This tray carries one 96-well SBS plate, 127.76 x 85.48 mm, between the optics and two stacking seats of a plate reader, with every well open to light from above and below. From the plate's centre (x right, y rearward), its underside sits on a rail carriage at (63, 166), with four M3 threads on a 25 mm square, and on a belt clamp with M3 threads at (90, 156) and (90, 176); 6 mm lift rods pass at (±30, ±41.5) and an 8 mm wide fork at x 0 out to y ±46; a sprung slider, 12 x 4.8 mm at x -61, withdraws 5 mm to free the plate, its 3 mm pin pointing down at y 124.5; a 1 mm cover over the slider takes M3 screws at (-49, 95) and (-49, 150); an M5 transport screw enters at (88, 192). At the rear end of the travel, an M8 inductive sensor 1 mm below the tray must find metal at (38, 196). The belt pulls 28 N at most, stacker parts pass 10 mm above the underside, two prongs stand beside the tray at each seat, with inner faces at x ±71.5 and y 12, 70% ethanol wets it, and 200 are needed yearly.

Plate, rods, fork and slider all meet in this tray, so I mill it from 8 mm 6061-T6 plate. Every pocket opens upward, and one set-up keeps them true to each other. At 8 mm it passes 2 mm under the stacker's parts.

- The nest is 128.4 x 86.2 mm and 5 mm deep, with a 1.5 mm lead-in. Its front and right walls lie where a centred plate ends. The slider presses the plate against them, so the play doesn't shift the wells.
- An opening of 118 x 76 mm bares the wells and leaves ledges about 5 mm wide.
- Ways 11 mm wide give the rods 2.5 mm a side and the fork 1.5 mm.
- A slot in the slider's groove stops the pin after 5 mm.
- The window behind the nest saves 80 x 78 x 8 mm of aluminium, 0.13 kg.

Anodising takes the rubbing, and its black keeps stray light down.

The part in FreeCAD (millimetres):

```python
"""Carrier."""

import math

import FreeCAD as App
import Part
from FreeCAD import Vector

SIDES = (-1, 1)
CLEAR = {3: 3.4, 4: 4.5, 5: 5.5}


def grid(x, y, dx, dy):
    """The points dx and dy to each side of (x, y)."""
    return sorted({(x + i * dx, y + j * dy) for i in SIDES for j in SIDES})


PLATE = 8
RODS = grid(0, 0, 30, 41.5)  # under the long sides of the SBS plate's skirt
FORK_Y = 46
READ_Y = 150
SBS, NEST, LEDGE, NEST_LEAD = (127.76, 85.48, 14.35), (128.4, 86.2), 3, 1.5  # SBS plate and SBS nest
RAIL_X = 63
CARRIAGE_Y = 166
Y_MOTOR = (87.5, 408)
PUSHER_X = -61
PUSHER_PIN = 124.5
PUSHER_SEAT = 146
PUSHER_OPEN = 5
PUSHER_SCREWS = [(-49, 95), (-49, 150)]
LOCK_AT = (88, 342)


def shifted(points, by):
    return [(x + by[0], y + by[1]) for x, y in points]


def outline(points, z):
    """A wire at height z through corners (x, y) or (x, y, radius)."""
    corners = [Vector(p[0], p[1], z) for p in points]
    runs = []  # the points where each corner starts and ends, with an arc's middle between them
    for i, p in enumerate(points):
        corner = corners[i]
        if len(p) == 2:
            runs.append([corner])
            continue
        to_last = (corners[i - 1] - corner).normalize()
        to_next = (corners[(i + 1) % len(corners)] - corner).normalize()
        half = to_last.getAngle(to_next) / 2
        inward = (to_last + to_next).normalize()
        reach = p[2] / math.tan(half)
        middle = corner + inward * (p[2] / math.sin(half) - p[2])
        runs.append([corner + to_last * reach, middle, corner + to_next * reach])
    edges = []
    for i, run in enumerate(runs):
        edges.append(Part.LineSegment(runs[i - 1][-1], run[0]).toShape())
        if len(run) == 3:
            edges.append(Part.Arc(*run).toShape())
    return Part.Wire(edges)


def prism(points, low, high):
    """Extrudes a list of corners between two heights."""
    return Part.Face(outline(points, low)).extrude(Vector(0, 0, high - low))


def block(x0, x1, y0, y1, z0, z1, r=0):
    return prism([(x, y, r)[:3 if r else 2] for x, y in ((x0, y0), (x1, y0), (x1, y1), (x0, y1))], z0, z1)


def holes(points, d, depth):
    """Cylinders that reach from the top of the plate down to depth."""
    return [Part.makeCylinder(d / 2, depth, Vector(x, y, PLATE - depth)) for x, y in points]


def through(points, d):
    return holes(points, d, PLATE)


def sunk_screws(points):
    return through(points, CLEAR[3]) + holes(points, 6.5, 3.5)


def nest_outline(grow=0):
    """The SBS nest; its front right corner is the reference."""
    x, y = SBS[0] / 2, -SBS[1] / 2
    x0, x1 = x - NEST[0] - grow, x + grow
    y0, y1 = y - grow, y + NEST[1] + grow
    return [(x0, y0), (x1, y0), (x1, y1), (x0, y1)]


carrier = prism([(-70, -56, 4), (70, -56, 4), (70, 140, 8), (99, 140, 4), (99, 200, 4), (20, 200, 10), (-10, 164, 10), (-70, 164, 4)], 0, PLATE)

cuts = [prism(nest_outline(), LEDGE, PLATE)]
cuts.append(Part.makeLoft([outline(nest_outline(), PLATE - NEST_LEAD), outline(nest_outline(NEST_LEAD), PLATE)], True, True))  # lead-in
cuts += holes(nest_outline(), 7, PLATE - LEDGE)
cuts.append(block(-20, 20, -60, 70, LEDGE, PLATE))  # the long sides are open to a gripper
cuts.append(block(-59, 59, -38, 38, 0, PLATE, r=6))
for x in (RODS[0][0], 0, RODS[-1][0]):  # ways for the lift's rods and fork
    cuts.append(block(x - 5.5, x + 5.5, -FORK_Y - 2, FORK_Y + 2, 0, PLATE, r=3.2))
cuts.append(block(-38, 42, 62, 140, 0, PLATE, r=10))
cuts.append(block(PUSHER_X - 6.1, PUSHER_X + 6.1, 30, PUSHER_SEAT, LEDGE, PLATE, r=3))
cuts.append(block(PUSHER_X - 1.7, PUSHER_X + 1.7, PUSHER_PIN - 3.5, PUSHER_PIN + PUSHER_OPEN + 1.5, 0, PLATE, r=1.6))
cuts += sunk_screws(grid(RAIL_X, CARRIAGE_Y, 12.5, 12.5) + grid(Y_MOTOR[0] + 2.5, CARRIAGE_Y, 0, 10))
cuts += through(PUSHER_SCREWS, 3)
cuts += through(shifted([LOCK_AT], (0, -READ_Y)), CLEAR[5])
cuts += through([(-47, 51)], 2.5)  # marks well A1

for cut in cuts:
    carrier = carrier.cut(cut)

result = carrier.removeSplitter()
Part.show(result)
```
